In the rinse tanks a basket stands on a frame that lifts out by hand. I need the frame's side piece; two make one frame, and we use 24 a year.

Datum: the tank's middle, and the bottom of the notches in its front and rear walls. Those walls are 3 mm thick, with inner faces 425 mm either side of the middle. The notches are 7 mm wide at the bottom, 40 mm at the top and 20 mm deep. The piece hangs in one at each end.

The basket is 650 mm long, and its underside must stand 806 mm below the datum on a 4 mm strip that is welded along your piece's top edge. It may arrive up to 20 mm off lengthwise and must end within 3 mm. A perforated plate lies 932 mm below the datum. The two side pieces share 60 kg, so count on 30 kg each. The water is pure, and in one of the tanks hot.

Hanging the frame from the wall notches saves brackets for it in the tank, and it lifts out with no tools. Everything lies in one plane, so each side is a single laser-cut profile in 6 mm stainless 316. That thickness drops into the 7 mm notch with 1 mm to spare.

A claw at each end reaches over the wall and 15 mm down outside. Its gap is 7 mm for a 3 mm wall, 3 mm of the play inside the tank and 1 mm outside, so it hooks on by hand but can't slip off, and the frame can lie only 1 mm off the tank's middle. The corners have a 1 mm radius, because a 2 mm one beside the claw would ride on the wall's outer edge.

From the claws, 30 mm wide legs run down 3 mm clear of the walls to a bar 46 mm high. Its top edge lies 810 mm below the notches, which with the 4 mm strip puts the basket at 806 mm. Even with all 30 kg at mid-span, 294 N x 844 / 4 over 2,116 mm³ is 29 MPa.

Sloping horns rise at both ends of the seat, to 60 mm above the basket's underside. They stand 2 mm off the basket's ends at its underside and 21 mm off at their tops. So they take a basket that arrives 20 mm off the tank's middle, even when the frame lies 1 mm off the other way. The basket can then end 2 mm off in the frame and the frame 1 mm off in the tank, 3 mm in all, which is what you allow. Play of 3 mm at both claws and horns would make that 6 mm, and even with the horns' tops 21 mm off, a basket more than 18 mm off could catch on one.

The horns' first 4 mm above the basket's underside are upright, because its lower edges are bent to a 4 mm radius. A slope right down to the seat would let the basket lie 1 mm further off.

The model, in CadQuery:

```python
"""Rest hanger. A basket rest that hangs in the weirs' notches; two make a frame, which lifts out so that the flow plate can follow.

y runs lengthwise from the tank's middle and z up from the floor: the bottom of the notches is at z = 1806.
"""

import cadquery as cq

TANK_L = 850
TANK_H = 1070
TANK_T = 3
STAND_Z = 750
TANK_FOOT_T = 6
TANK_Z = STAND_Z + TANK_FOOT_T
RIM = TANK_Z + TANK_H
WEIR_D = 20
REST_Z = 1000
REST_H = 50
REST_T = 6
HORN_H = 60
HORN_LEAD = 19
BASKET_PLAY = 2
HANGER_LEG = 30
CLAW_PLAY = 1  # outside the walls; it sets how far the frame can lie off the tank's middle
SEAT_BAR_T = 4
BASKET_L = 650
BASKET_EDGE = 4  # radius of the basket's lower edges; the horns are upright up to here

WALL_Y = TANK_L / 2 + TANK_T

side, root, seat = TANK_L / 2 - 3, RIM - WEIR_D, BASKET_L / 2 + BASKET_PLAY
claw, top = WALL_Y + CLAW_PLAY, root + 40
right = [(side, REST_Z - REST_H), (side, root), (claw, root), (claw, root - 15), (claw + 14, root - 15), (claw + 14, top), (side - HANGER_LEG, top), (side - HANGER_LEG, REST_Z + HORN_H),
         (seat + HORN_LEAD, REST_Z + HORN_H), (seat, REST_Z + BASKET_EDGE), (seat, REST_Z - SEAT_BAR_T)]
hanger = (
    cq.Workplane("YZ")
    .workplane(offset=-REST_T / 2)
    .polyline(right + [(-u, v) for u, v in right[::-1]])
    .close()
    .extrude(REST_T)
    .edges("|X")
    .fillet(1)  # no more than CLAW_PLAY, to clear the walls' edges
)

result = hanger
```
